When a pallet is jolted, one end of it lifts. This part catches the rail's underside before the pallet rocks by 0.77°, at which the encoder bracket would strike the rail's top, and it also earths the pallet through a brush.

It screws to a flat seat on the pallet's back, in the left half as seen from the front. Measure X leftward from the pallet's middle, Z up from the seat's lower wall, Y out from the seat. An upper wall is at Z 15.5, the rail's underside at Z 16 and its face at Y 9. The room runs from X 12.5 to the pallet's end at X 76. M3 threads in the seat are at X 29 and 71, Z 5. The brush's back, 29 x 10 x 1.5 mm, is centred at X 50, Z 7, lying at Y 4, with M3 screws at X 39 and 61, Z 5.5; its tufts point up to the rail.

Allow for 100 N down on the catching end. Static must pass from seat to brush. One per pallet, 1,000 a year.

The further out the catch is, the smaller the angle at which it acts, so the tab is at the very end, from X 66.5 to 76. Its top is at Z 15.4, 0.6 mm under the rail, which stops the pallet at 0.6 / 76 rad, or 0.45°.

The tab reaches 12 mm beyond the 7.5 mm thick block. With 100 N at its tip, a section of 9.5 x 4.3 mm bends with 1,200 N mm, or 41 MPa, far below what 6061-T6 bears. The blow presses the block onto the seat's lower wall, so the screws aren't sheared.

A recess open at the top leaves 4 mm of metal behind the brush, threaded for its screws. The seat screws' heads are sunk.

I mill the block in one piece with its tab. It is passivated, because anodising would insulate it; a small hole near the inner end hangs it in the bath.

CAD program (CadQuery, mm):

```python
"""Left anti-tip block, as seen from the pallet's front; the seat is on its back.

X runs to the right here, so the block lies at negative X.
"""

import cadquery as cq

SIDES = (-1, 1)
BACK = (0, 1, 0)
CLEARANCE = {3: 3.4, 5: 5.5, 6: 6.6}
THREAD_LEAD = 0.25
WIDTH = 152
DEPTH = 42.5
HALF = WIDTH / 2
AXLE_X = 50
LEDGE_Y, LEDGE_Z0, LEDGE_Z1, BLOCK_PLAY = 35, 144.5, 160, 0.1
BLOCK_T, BLOCK_H = DEPTH - LEDGE_Y, LEDGE_Z1 - LEDGE_Z0 - BLOCK_PLAY
TAB_W, TAB_L, TAB_T, TAB_R = 9.5, 12, 4.3, 1
BLOCK_X0, BLOCK_SCREWS, BLOCK_SCREW_Z = 13, (29, 71), 5
BLOCK_THREAD = 3
BLOCK_SINK_D = 6.2
BLOCK_SINK_DEPTH = 3.3
BLOCK_EYE_X, BLOCK_EYE_Z, BLOCK_EYE_D = 23, 3, 2.5
BRUSH_L = 29
BRUSH_H = 10
BRUSH_Z = 7
BRUSH_R = 2
BRUSH_PLAY = 0.5
BRUSH_SEAT_Y = 4
BRUSH_SCREW_X = 11
BRUSH_SCREW_Z = -1.5
RUN_OUT = 7  # of an open pocket, past the face


def at_y(y):
    """The workplane at y, seen from the back: local x runs to -X, local y to +Z."""
    return cq.Workplane(cq.Plane(origin=(0, y, 0), xDir=(-1, 0, 0), normal=BACK))


def box(u0, u1, v0, v1, y0, y1):
    """A block over the outline u0..u1, v0..v1, from y0 to y1."""
    return at_y(y0).center(u0, v0).rect(u1 - u0, v1 - v0, centered=False).extrude(y1 - y0)


tab = (
    box(HALF - TAB_W, HALF, BLOCK_H - TAB_T, BLOCK_H, BLOCK_T, BLOCK_T + TAB_L)
    .edges("|Z and >Y")
    .fillet(TAB_R)
)

brush_seat = (
    box(AXLE_X - BRUSH_L / 2 - BRUSH_PLAY, AXLE_X + BRUSH_L / 2 + BRUSH_PLAY,
        BRUSH_Z - BRUSH_H / 2 - BRUSH_PLAY, BLOCK_H + RUN_OUT, BRUSH_SEAT_Y, BLOCK_T)
    .edges("|Y")
    .fillet(BRUSH_R + BRUSH_PLAY)
)

block = box(BLOCK_X0, HALF, 0, BLOCK_H, 0, BLOCK_T).union(tab).cut(brush_seat)

block = (
    at_y(BLOCK_T)
    .add(block)
    .pushPoints([(x, BLOCK_SCREW_Z) for x in BLOCK_SCREWS])
    .cboreHole(CLEARANCE[BLOCK_THREAD], BLOCK_SINK_D, BLOCK_SINK_DEPTH)
    .pushPoints([(BLOCK_EYE_X, BLOCK_EYE_Z)])
    .hole(BLOCK_EYE_D)
)

result = (
    at_y(BRUSH_SEAT_Y)
    .add(block)
    .pushPoints([(AXLE_X + s * BRUSH_SCREW_X, BRUSH_Z + BRUSH_SCREW_Z) for s in SIDES])
    .cskHole(BLOCK_THREAD, BLOCK_THREAD + 2 * THREAD_LEAD, 90)
)
```
